An airspeed probe must stand out of the leading edge of a drone's left wing, 680 mm from the centreline, and keep its direction. The probe is a tube 4 mm across and 110 mm long. Its tip lies 70 mm ahead of the leading edge, and its axis runs parallel to the chord, 1 mm above the foremost point. Two hoses, 2.6 mm across, join it inside the wing, one on its end and one on its side, and need the last 12 mm of its rear end free. At this station the wing has a chord of 256 mm and a thickness of 24 mm, inside 0.5 mm skins, which have a notch 8.6 mm wide and 8 mm deep at the nose. Stiffening rods behind the leading edge stop 8 mm to each side of the axis. The air's side load is under 0.1 N at 21 m/s. We build 100 aircraft a year, and a bent probe must be replaceable.

Load hardly matters here; direction and a smooth nose do. The piece has to match a curved wing inside and out, which nylon powder printing does without tooling.

The body is 16 mm wide, so it fills the gap between the rods, and it reaches 28 mm back between the skins. That leaves the tube's last 12 mm clear for the hoses. Its surfaces follow the skins' inside, so bonding it in sets its angle.

At the front, a raised part 8.2 mm wide fills the notch flush with the wing, with 0.2 mm of play a side. A round boss 6.4 mm across runs 12 mm ahead of the leading edge. With it, the 4.3 mm bore guides the tube over 40 mm. The tube is set in that bore with silicone, so it can be twisted free. Its hoses can't follow it, though: side by side they take 5.2 mm, and bonded skins without an opening leave no way to reach them. So the lower skin's designer is asked for a hole 30 mm across, centred 45 mm behind the leading edge and under the tube's axis, with a cover taped over it. It starts 2 mm behind this body and lies under the tube's rear end. Through that hole the end hose is pulled off the old tube and pushed onto the new one. The side hose needs a spigot of its own, which plugs into a hole in the tube's side and is sealed with silicone: a spigot fixed to the tube would stand out and not pass the 4.3 mm bore. The probe's designer is asked for both: a 1.5 mm hole into the tube's static passage, 7 mm from its rear end, and a loose spigot with a shoulder. Only with these and the skin's hole can a bent probe be changed.

CAD program (CadQuery, mm):

```python
"""Pitot holder. Fills the notch in the left wing's leading edge.

Drawn in the wing's frame: X aft along the chord, Y to the right from the aircraft's centreline, Z up.
The leading edge at the probe lies at X 19.4, Y -680, Z 11.4; the piece is built at Y 680 and mirrored.
"""

import math
import cadquery as cq


class Station:
    """One section of a flying surface."""

    def __init__(self, span, lead, rise, chord, thick):
        self.span = span
        self.lead = lead  # leading edge, along the chord
        self.rise = rise  # chord line, across the surface
        self.chord = chord
        self.thick = thick  # share of the chord


class Panel:
    """A flying surface in its own frame: X along the chord, Y along the span."""

    def __init__(self, root, tip, camber):
        self.root = root
        self.tip = tip
        self.camber = camber  # share of the chord


SKIN = 0.5
GLUE = 0.12
PLAY = 0.2  # in the skins' notch, a side
SEAT = 0.3  # across a bonded seat in a sintered piece
CUTTER_R = 2  # inside corners of routed skins
FAR = 2000  # beyond everything
WING = Panel(Station(405, 0, 0, 290, 0.095), Station(1200, 56, 33, 192, 0.08), 0.02)
KINK_Y = WING.root.span
TIP_Y = WING.tip.span
KNOTS = (0, 0.015, 0.08, 0.35, 0.92)  # where the aerofoil's arcs are paired, as shares of the chord
PITOT_Y = 680
PITOT_D = 4
PITOT_BOSS = 7
PITOT_HOLDER = 16
OUTER_PANEL = cq.Plane(origin=(0, KINK_Y, 0), xDir=(1, 0, 0), normal=(0, -WING.tip.rise, TIP_Y - KINK_Y))


def about(middle, size):
    return middle - size / 2, middle + size / 2


def pairwise(items):
    return zip(items, items[1:])


def arcs(points):
    """Arcs through ends and middles in turn; one that is all but flat is drawn straight."""
    curves = [cq.Edge.makeThreePointArc(*points[k:k + 3]) for k in range(0, len(points) - 2, 2)]
    return [
        curve if curve.radius() < 50000 else cq.Edge.makeLine(curve.startPoint(), curve.endPoint())
        for curve in curves
    ]


def lines(*points):
    return [cq.Edge.makeLine(a, b) for a, b in pairwise(points) if (b - a).Length > 1e-6]


def ruled(one, other):
    """A straight loft between closed sections, each a list of edges in the same order."""
    sides = [cq.Face.makeRuledSurface(a, b) for a, b in zip(one, other)]
    ends = [cq.Face.makeFromWires(cq.Wire.assembleEdges(edges)) for edges in (one, other)]
    return cq.Solid.makeSolid(cq.Shell.makeShell([ends[0], *sides, ends[1]])).fix()


def aerofoil(chord, thick, camber, side, inset):
    """One side of a NACA four-digit section as tangent arcs: ends and middles in turn, then the trailing edge."""

    def point(s):
        mean = camber * (0.8 * s - s * s) / 0.16 if s < 0.4 else camber * (0.2 + 0.8 * s - s * s) / 0.36
        half = 5 * thick * (0.2969 * s**0.5 - 0.126 * s - 0.3516 * s**2 + 0.2843 * s**3 - 0.1036 * s**4)
        return complex(chord * s, chord * (mean + side * half) + side * SKIN * s)

    def unit(v):
        return v / abs(v)

    def phase(v):
        return math.atan2(v.imag, v.real)

    knots = [(point(s), unit(point(s + 1e-4) - point(s - 1e-4)) if s else side * 1j) for s in KNOTS]
    nodes = knots[:1]
    for (a, p), (b, q) in pairwise(knots):
        along, spread = ((b - a) * (p + q).conjugate()).real, abs(p - q) ** 2
        arm = (math.sqrt(along**2 + spread * abs(b - a) ** 2) - along) / spread
        nodes += [((a + b + arm * (p - q)) / 2, unit(b - a - arm * (p + q))), (b, q)]
    points = nodes[:1]
    for (a, p), (b, q) in pairwise(nodes):
        points += [((a + b) / 2 - 0.5j * (b - a) * math.tan(phase(q / p) / 4), unit(b - a)), (b, q)]
    return [a - side * 1j * p * inset for a, p in [*points, (point(1), 1)]]


def share(panel, span):
    """How far out a section lies: 0 at the root and inboard of it, 1 at the tip."""
    return max(span - panel.root.span, 0) / (panel.tip.span - panel.root.span)


def profile(panel, span, side, inset=0):
    """Points of the upper (1) or lower (-1) side at that span."""
    t = share(panel, span)
    root, tip = (
        [complex(s.lead, s.rise) + p for p in aerofoil(s.chord, s.thick, panel.camber, side, inset)]
        for s in (panel.root, panel.tip)
    )
    points = [a + (b - a) * t for a, b in zip(root, tip)]
    return [cq.Vector(p.real, span, p.imag) for p in points]


def section(panel, span, inset=0):
    """The closed section. An inner one ends before the trailing edge."""
    upper, lower = (profile(panel, span, side, inset) for side in (1, -1))
    if inset > 0:
        tail = lines(upper[-2], lower[-2])
    else:
        tail = lines(upper[-2], upper[-1], lower[-1], lower[-2])
    return arcs(upper[:-1]) + tail + arcs(lower[-2::-1])


def panel_body(panel, spans, inset=0):
    return cq.Workplane(obj=ruled(*(section(panel, span, inset) for span in spans)))


PITOT_LEAD = profile(WING, PITOT_Y, 1)[0]
PITOT_AT = PITOT_LEAD + cq.Vector(0, 0, 1)


def pitot_rod(start, end, d):
    """A cylinder along the probe, between two distances aft of the leading edge."""
    return cq.Workplane("YZ", origin=PITOT_AT).workplane(offset=start).circle(d / 2).extrude(end - start)


def pitot_notch(grow=0):
    lead = OUTER_PANEL.toLocalCoords(PITOT_LEAD)
    return (
        cq.Workplane(OUTER_PANEL)
        .center(lead.x + (grow - 2) / 2, lead.y)
        .box(18 + grow, PITOT_BOSS + 1.6 + 2 * grow, 60)
        .edges(cq.selectors.ParallelDirSelector(OUTER_PANEL.zDir))
        .fillet(CUTTER_R + 0.5 + grow)
    )


spans = about(PITOT_Y, PITOT_HOLDER)
nose = panel_body(WING, spans).intersect(pitot_notch(-PLAY))

# the lower skin's hole for the hoses starts 2 further aft
aft = cq.Workplane("YZ", origin=(PITOT_LEAD.x + 28, 0, 0)).rect(2 * FAR, 2 * FAR).extrude(FAR)

holder = (
    panel_body(WING, spans, SKIN + GLUE)
    .cut(aft)
    .union(nose)
    .union(pitot_rod(-12, 7, PITOT_BOSS - 0.6))
    .cut(pitot_rod(-20, 40, PITOT_D + SEAT))
)

result = holder.mirror("XZ")
```
